This part encloses an electric gripper's drive and joins it to a robot's tool coupling. Datum: centre of its rear face, z forward, x along the jaws' travel.

- Rear: bears on a Ø72 coupling, flat outside Ø56.
- A Ø14 stud at y 9.5 pulls with 2.2 kN. Its Ø22 head lies inside, with a flat 8.5 mm from its axis toward −y that must be kept from turning. A 6 mm dowel sits at x −25, y 9.5.
- A Ø12 connector at y −12.5 has a Ø16 × 1.5 flange outside, a nut inside and a 2 mm key at x 6.
- Front, z 95: a flat cover with M3 screws at (±38, ±30.5), 3 mm dowels at (±41.5, 0) and a 1 mm gasket.
- From the cover hang a rack guide, 68 × 64, down to z 65.7, a Ø42 motor down to z 15.7, an 80 × 59 board near z 60, with R13 corners and an R4.5 notch round each cover dowel's axis, and racks that sweep x ±42 near the front. The racks stand on slides at z 81 to 87, which sweep the same length and lie 4.5 to 26.5 mm to either side of y 0. The slides ride on carriages at z 73 to 81, which sweep x ±42 too and at their ends lie 5.8 to 25.2 mm to either side.
- 54 Nm in any direction; coolant mist; 4,000 a year.

A deep box with thin walls, bosses and a rib suits pressure die casting, and A380 flows well into it. Inside and outside widen by 1° toward the front, so the core leaves through the open end and the die parts there. Half a millimetre of stock is faced off at each end.

The rear is a round neck for motor and stud. It runs out in a wedge into a head of 92 × 72 mm. With 3 mm walls that leaves just under 1 mm beyond the racks. But with an even wall round the head's corners, the square corners of the slides under the racks would come within 0.1 mm of it, which is less than a casting can hold. So the head's corners are rounded 1.5 mm less inside than an even wall asks. That leaves the slides 0.5 mm, and the wall is still 2.4 mm thick there. The carriages' ends clear the same rounded corners by 0.6 mm, and the rack guide's lower end clears the screw bosses by 0.4 mm. A die casting of this size strays by about 0.2 mm a side, so these gaps are enough. The floor is 5 mm thick; the stud's head presses on it with about 12 MPa. A rib 2.5 mm high lies along the head's flat and keeps the stud from turning.

The cover sits metal to metal on the bosses and the land between them. The gasket lies outside these in a rebate 2 mm wide and 0.8 mm deep, so it seals but carries nothing. Beside the screw bosses the land inside the rebate narrows to 0.4 mm; there the bosses themselves bear the cover. Bosses for screws and dowels merge with the wall.

The model, in CadQuery:

```python
"""Gripper body. Its rear face lies at z = 22 here. Of the robot's joint sizes below, only the 3 mm dowel of SMALL is used. The cover is screwed down on the machined bosses and the land between them, on two dowels; the gasket lies in a rebate outside these, and carries nothing."""

import math
import cadquery as cq

PITCH = {2: 0.4, 3: 0.5, 4: 0.7, 5: 0.8, 6: 1, 8: 1.25}
LEAD_IN = 0.5
EDGE = 0.3
GASKET_GAP = 0.8


class SMALL:
    dowel = (3, 8)


class ISO_FACE:  # ISO 9409-1-50-4-M6
    pin_d = 6


class COUPLING:
    high = 22


class LOCK_STUD:
    d = 14
    y = 9.5
    head_d = 22
    flat = 8.5
    dowel_x = -25


class CONTACTS:
    y = -12.5
    key_d = 2


class PADS:
    d = 12
    hole = 12.2
    flange_d = 16
    flange_t = 1.5


class BODY:
    neck_d = 69
    wedge = 30
    wedge_long = 12
    head_low = 70
    long = 92
    wide = 72
    corner = 13
    front = 117
    wall = 3
    floor = 5
    boss = (38, 30.5)
    rebate = 2
    dowel_x = 41.5
    dowel_deep = 5.2
    rib = (3, 2.5)
    tighter = 1.5  # so much less are the head's corners rounded inside than an even wall asks, to clear the jaws' square slides
    rim = front - GASKET_GAP  # the floor of the gasket's rebate


def tan(degrees):
    return math.tan(math.radians(degrees))


def drilled(points, d, depth, top):
    """Holes at the points, from top down, flat at the bottom."""
    return cq.Workplane("XY", origin=(0, 0, top)).pushPoints(points).circle(d / 2).extrude(-depth)


def pointed(points, d, depth, top):
    """Holes at the points that end in the drill's point."""
    holes = drilled(points, d, depth, top)
    for x, y in points:
        holes = holes.union(cq.Solid.makeCone(d / 2 - 0.1, 0.1, 0.28 * d, cq.Vector(x, y, top - depth), cq.Vector(0, 0, -1)))
    return holes


def tapped(points, d, depth, top):
    """Blind threads at the points, drilled three pitches deeper."""
    return drilled(points, d, depth, top).union(drilled(points, d - PITCH[d], depth + 3 * PITCH[d], top))


SEAM_THREAD = 6.5
STUD_PLACE = (0, LOCK_STUD.y)
CLOCKING_PLACE = (LOCK_STUD.dowel_x, LOCK_STUD.y)
CONTACT_PLACE = (0, CONTACTS.y)
PADS_KEY = (PADS.d / 2, CONTACTS.y)  # a rib on each half of the connector lets it enter in one position only
BODY_STOCK = 0.5
BODY_PARTING = BODY.front + BODY_STOCK


def rounded(long, wide, corner):
    return cq.Sketch().rect(long, wide).vertices().fillet(corner)


def body_form(low, wall, tighter=0.0):
    """A round neck, and an oblong head that runs out on it in a wedge; both widen a little toward the front for draft. The head's corners are rounded less by tighter."""
    neck = BODY.neck_d / 2 - wall
    sections = []
    for z, long, corner in (
        (BODY.wedge + wall, BODY.wedge_long + wall, BODY.wedge_long / 2 - 0.5),
        (BODY.head_low + 0.4 * wall, BODY.long, BODY.corner - tighter),
        (BODY_PARTING, BODY.long, BODY.corner - tighter),
    ):
        less = wall + (BODY_PARTING - z) * tan(1)
        section = rounded(long - 2 * less, BODY.wide - 2 * less, corner - less)
        sections.append(section.moved(cq.Location(cq.Vector(0, 0, z))))
    head = cq.Workplane("XY").placeSketch(*sections).loft(ruled=True)
    return head.union(
        cq.Solid.makeCone(neck - (BODY.head_low - low) * tan(1), neck, BODY.head_low - 1 - low, cq.Vector(0, 0, low))
    )


def body_outline(less):
    return rounded(BODY.long - 2 * less, BODY.wide - 2 * less, BODY.corner - less)


BODY_BOSSES = [(x * BODY.boss[0], y * BODY.boss[1]) for x in (-1, 1) for y in (-1, 1)]
COVER_DOWELS = [(BODY.dowel_x, 0), (-BODY.dowel_x, 0)]


def body_skin():
    return body_form(COUPLING.high - BODY_STOCK, 0)


def boss_form(x, y, angle, low):
    """A drafted boss that runs outward at the angle."""
    high = BODY_PARTING - low
    foot = 6.5 + 2 * high * tan(0.7)
    return (
        cq.Workplane("XY", origin=(5, 0, low))
        .slot2D(10 + foot, foot)
        .workplane(offset=high)
        .slot2D(10 + 6.5, 6.5)
        .loft(ruled=True)
        .rotate((0, 0, 0), (0, 0, 1), angle)
        .translate((x, y, 0))
    )


def body_room():
    room = body_form(COUPLING.high + BODY.floor, BODY.wall, BODY.tighter)
    for x, y in BODY_BOSSES:  # each runs out into the wall
        angle = math.degrees(math.atan2(y / BODY.boss[1], x / BODY.boss[0]))
        room = room.cut(boss_form(x, y, angle, BODY.head_low - 12))
    for (x, y), angle in zip(COVER_DOWELS, (0, 180)):
        room = room.cut(boss_form(x, y, angle, BODY.head_low - 7))
    rib = (  # the rib that clocks the stud
        cq.Workplane("XY", origin=(0, LOCK_STUD.y - LOCK_STUD.flat - EDGE - BODY.rib[0] / 2, COUPLING.high + BODY.floor))
        .rect(LOCK_STUD.head_d, BODY.rib[0])
        .extrude(BODY.rib[1], taper=6)
    )
    return room.cut(rib)


machined = cq.Workplane("XY", origin=(0, 0, COUPLING.high)).box(
    BODY.long + 10, BODY.wide + 10, BODY.front - COUPLING.high, centered=(True, True, False)
)
rebate = (
    cq.Workplane("XY", origin=(0, 0, BODY.rim))
    .placeSketch(body_outline(-1))
    .extrude(GASKET_GAP)
    .cut(cq.Workplane("XY", origin=(0, 0, BODY.rim)).placeSketch(body_outline(BODY.rebate)).extrude(GASKET_GAP))
)

body = (
    body_skin()
    .cut(body_room())
    .intersect(machined)
    .cut(rebate)
    .cut(tapped(BODY_BOSSES, 3, SEAM_THREAD, BODY.front))
    .cut(pointed(COVER_DOWELS, SMALL.dowel[0], BODY.dowel_deep, BODY.front))
)
floor_top = COUPLING.high + BODY.floor
for place, d in ((STUD_PLACE, LOCK_STUD.d), (CLOCKING_PLACE, ISO_FACE.pin_d), (CONTACT_PLACE, PADS.hole), (PADS_KEY, CONTACTS.key_d)):
    body = body.cut(drilled([place], d, BODY.floor, floor_top))
body = body.cut(
    cq.Solid.makeCone(
        LOCK_STUD.d / 2 - LEAD_IN, LOCK_STUD.d / 2 + LEAD_IN, 2 * LEAD_IN, cq.Vector(*STUD_PLACE, floor_top - 2 * LEAD_IN), cq.Vector(0, 0, 1)
    )
)
body = body.cut(drilled([CONTACT_PLACE], PADS.flange_d, PADS.flange_t, COUPLING.high + PADS.flange_t))

result = body
```
